Twelve M16 bolt heads sit in open counterbores at the robot's elbow, where weld spatter and dust collect. Design a cover that closes them and comes off when the bolts are checked.

The heads lie 1 mm under a flat ring-shaped floor in an iron casting. The floor runs from 126 to 286 mm in diameter and is itself sunk by 2 mm at its outer edge. Taking the floor's centre as datum, the counterbores are 26 mm wide on a 204 mm circle. They stand in three groups of four, 19° apart, centred on 90°, 210° and 330°. Two round bosses for grease plugs, 26 mm across, rise 6 mm above the floor at (-56, 19) and (8, -60). The iron under the bolt circle is 32 mm thick.

The cover carries no load. Build rate is 1,000 robots a year, one cover each.

A flat ring does the job, because the heads already lie below the floor. I make it 126 mm inside and 284 outside, which leaves 1 mm to the step all round. At 1.9 mm thick it lies almost flush in the 2 mm recess, so its outer edge gives spatter little to build on. The inner edge, the notches and the screw heads still stand proud and can catch some.

The grease bosses reach into the ring's inner edge. Two notches, 28 mm wide and open toward the centre, clear them by 1 mm, and the plugs stay accessible with the cover on.

Three M4 screws hold it. They sit on the same 204 mm circle as the bolts, at 30°, 150° and 270°, in the gaps between the groups, where the iron is solid.

The shape is all outline, so it is cut by laser from mild steel sheet. Its edges are broken and it is painted against rust.

The model, in build123d:

```python
"""Boss cover."""

import math
from build123d import *

ARM_L = 1100  # shoulder to elbow
WAYS = {"+X": (1, 0, 0), "-X": (-1, 0, 0), "+Y": (0, 1, 0), "-Y": (0, -1, 0), "+Z": (0, 0, 1), "-Z": (0, 0, -1)}


def facing(way, x=0, y=0, z=0):
    """A frame at the point, with its z along the way."""
    return Plane((x, y, z), x_dir=WAYS["+Y" if way[1] == "X" else "+X"], z_dir=WAYS[way]).location


def polar(r, angle):
    return r * math.cos(math.radians(angle)), r * math.sin(math.radians(angle))


def evenly(count, first=0):
    return [first + 360 * k / count for k in range(count)]


def circle_of(at, d, angles, z=0):
    return [at * Pos(*polar(d / 2, angle), z) for angle in angles]


CLEAR = {3: 3.4, 4: 4.5, 5: 5.5, 6: 6.6, 8: 9, 10: 11, 12: 13.5, 16: 17.5, 20: 22}
HUB_FLOOR_Y = -115
BOSS_FLOOR_Y = -250
ARM_PORTS, PORT_BOSS_D = [facing("-Y", -16, HUB_FLOOR_Y - 4, -80), *(facing("-Y", x, BOSS_FLOOR_Y - 4, ARM_L + z) for x, z in ((-56, 19), (8, -60)))], 26
FLOORS = facing("-Y", y=HUB_FLOOR_Y), facing("-Y", 0, BOSS_FLOOR_Y, ARM_L)  # each has a flat ring that covers the bolts
FLOOR_COVERS, FLOOR_COVER_T = ((170, 364), (126, 284)), 1.9
FLOOR_SCREWS = (330, (133, 268, 330)), (204, evenly(3, 30))
k = 1
notches = [(at, PORT_BOSS_D) for at in ARM_PORTS[1:]]

with BuildPart() as cover:
    with BuildSketch():
        Circle(FLOOR_COVERS[k][1] / 2)
        Circle(FLOOR_COVERS[k][0] / 2, mode=Mode.SUBTRACT)
        for at, d in notches:
            spot = Vector(*tuple((FLOORS[k].inverse() * at).position)[:2])
            with Locations(spot * (1.1 if spot.length > sum(FLOOR_COVERS[k]) / 4 else 0.9)):
                SlotCenterToCenter(0.2 * spot.length, d + 2, math.degrees(math.atan2(spot.Y, spot.X)), mode=Mode.SUBTRACT)
        with Locations(*circle_of(Location(), *FLOOR_SCREWS[k])):
            Circle(CLEAR[4] / 2, mode=Mode.SUBTRACT)
    extrude(amount=FLOOR_COVER_T)

result = cover.part
```
